Job: one of two bars that hold a sheet-steel rain cover above an outdoor cabinet and tie it down. Datum: the cabinet's top face, on the line of the two fixing holes.

- The cover's underside is 26.8 mm above the datum. The bar is welded to it.
- The cabinet's top has two 8 mm holes for M6, 380 mm apart front to back. Nuts go on from inside the cabinet; nothing may be undone from above.
- The cover is lowered on with the bars attached, so the fixings should find their holes by themselves.
- Towards the cabinet's middle, an air outlet's moving flap begins 59 mm from the line. Outward, the cabinet's edge is 80 mm away.
- Front to back, 560 mm are free.
- Wind lifts each fixing with 78 N.
- Wet air reaches every side, and the joint under the cover can't be painted afterwards.
- 3,000 a year.

The unpaintable joint decides the material: galvanised DX51D, whose zinc protects the lap that powder can't enter. The sheet is 2 mm, laser cut and bent on a press brake. Everything else is coated together with the cover.

The section is an open Z. A 29 mm foot rests on the cabinet, an upright rises to 26.8 mm, and a 21 mm flange turns outward under the cover for spot welds. A closed box would be stiffer but would leave inner faces without powder.

The foot has two 6 mm holes, 380 mm apart, for clinched M6 studs that point down. They drop into the cabinet's holes, and the nuts stay inside. The upright stands 14 mm from the studs, so uplift bends the foot: 78 N × 14 mm on a strip 30 mm wide gives about 55 MPa. A length of 500 mm supports the cover over most of its depth.

CAD program (OpenSCAD, mm):

```openscad
// Roof beam. An open Z, which the powder reaches all over. Origin under the line of its studs.

$fn = 96;

T = 1.2; // skins, bent to an inside radius of one thickness
HALF = 300;
TOP = 315; // the body ends inside the roof
ROOF_H = 40;
ROOF_GAP = 3; // over the door
ROOF_TOP = HALF + ROOF_GAP + ROOF_H;
BEAM_T = 2;
BEAM_FOOT = 28;
BEAM_FLANGE = 20;
BEAM_L = 500;
BEAM_STUDS = 380;
BEAM_H = ROOF_TOP - T - TOP;

eps = 0.01;

// The arc of a bend in the section, about c from angle a to angle b.
function bend(c, r, a, b) =
    let (n = $fn / 4)
    [for (i = [0:n]) c + r * [cos(a + (b - a) * i / n), sin(a + (b - a) * i / n)]];

t = BEAM_T;
x = BEAM_FOOT / 2;

module beam() {
    foot = [x - 3 * t / 2, 2 * t];
    flange = [x + 3 * t / 2, BEAM_H - 2 * t];
    rotate([90, 0, 0])
        linear_extrude(BEAM_L, center = true)
            polygon(concat(
                [[-x, 0]],
                bend(foot, 2 * t, -90, 0),
                bend(flange, t, 180, 90),
                [[x + BEAM_FLANGE, BEAM_H - t], [x + BEAM_FLANGE, BEAM_H]],
                bend(flange, 2 * t, 90, 180),
                bend(foot, t, 0, -90),
                [[-x, t]]
            ));
}

// M6 clinch studs
module studs() {
    for (y = [-1, 1] * BEAM_STUDS / 2)
        translate([0, y, -eps])
            cylinder(d = 6, h = t + 2 * eps);
}

difference() {
    beam();
    studs();
}
```
